A butterfly valve's stem needs plain bearings above and below the disc that also stop water creeping out round them.
- Stem: 13.9 mm, stainless, a quarter turn at a time. It carries its own O-rings, which seal in the bearing's bore.
- Valve body: plastic, with 22 mm bores. Measured from the pipe's axis, bearings may fill 45 to 115 mm above and 45 to 80 mm below.
- Load: up to 2.8 kN sideways at each side of the disc, on the 15 bar test.
- Outside seal: standard 19 x 1.8 O-rings.
- Cold water and mild chemicals, no grease after fitting.
- Bearings go in by hand and must come out again.
- 6,000 valves a year.

The spaces are 70 and 35 mm long, so one 35 mm bush serves three times: two above the disc and one below. Acetal runs on stainless without grease and doesn't corrode. It is turned from rod, with bore and outside cut in one chucking so that they run true.

Chamfers and the 2.4 mm groove of the stem's O-ring leave 31.6 mm of each bush to bear on. If one bush takes the full 2.8 kN, it bears at 2,800 / (13.9 x 31.6) = 6.4 MPa, which is light for acetal.

The outside is 21.9 mm, a hand fit in the 22 mm bore. Two O-ring grooves, 19 mm at the bottom, leave 1.5 mm for the 1.8 mm cord, a squeeze of 17%. They lie 5 mm from each end, so the bush can go in either way round. Under them 2.5 mm of wall remains. Chamfers of 0.5 mm help bush and stem to enter.

The model, in build123d:

```python
"""Stem bush, drawn by itself: z = 0 is one of its ends, not the pipe's axis.

It slides in on its O-rings. A plug below the lower bush keeps it in, and a circlip above the upper two; the bushes in turn keep in the stem, which is thicker where it drives the disc."""

from build123d import *

PLASTIC_PLAY = 0.1  # in and round the acetal bushes
LEAD = 0.5  # lead-in chamfer
GROOVE_FACTOR = 4 / 3
STEM_D = 14
STEM_BUSH_D = 22
STEM_BUSH_L = 35
STEM_BUSH_GROOVE_AT = 5
BUSH_RING = (19, 1.8)
ON_FLOOR = (Align.CENTER, Align.CENTER, Align.MIN)


def turned(*points, axis=Axis.Z):
    """A body of revolution from (radius, height) points."""
    with BuildPart() as body:
        with BuildSketch(Plane.XZ if axis == Axis.Z else Plane.XY):
            Polygon(*points, align=None)
        revolve(axis=axis)
    return body.part


def groove_faces(ring, z):
    return z - ring[1] * GROOVE_FACTOR / 2, z + ring[1] * GROOVE_FACTOR / 2


def groove(ring, z, outside):
    """An O-ring groove round a shaft."""
    low, high = groove_faces(ring, z)
    return turned((ring[0] / 2, low), (outside, low), (outside, high), (ring[0] / 2, high))


with BuildPart() as bush:
    Cylinder((STEM_BUSH_D - PLASTIC_PLAY) / 2, STEM_BUSH_L, align=ON_FLOOR)
    Cylinder(STEM_D / 2, STEM_BUSH_L, align=ON_FLOOR, mode=Mode.SUBTRACT)
    chamfer(bush.edges().filter_by(GeomType.CIRCLE), LEAD)
    add([groove(BUSH_RING, z, STEM_BUSH_D) for z in (STEM_BUSH_GROOVE_AT, STEM_BUSH_L - STEM_BUSH_GROOVE_AT)], mode=Mode.SUBTRACT)

result = bush.part
```
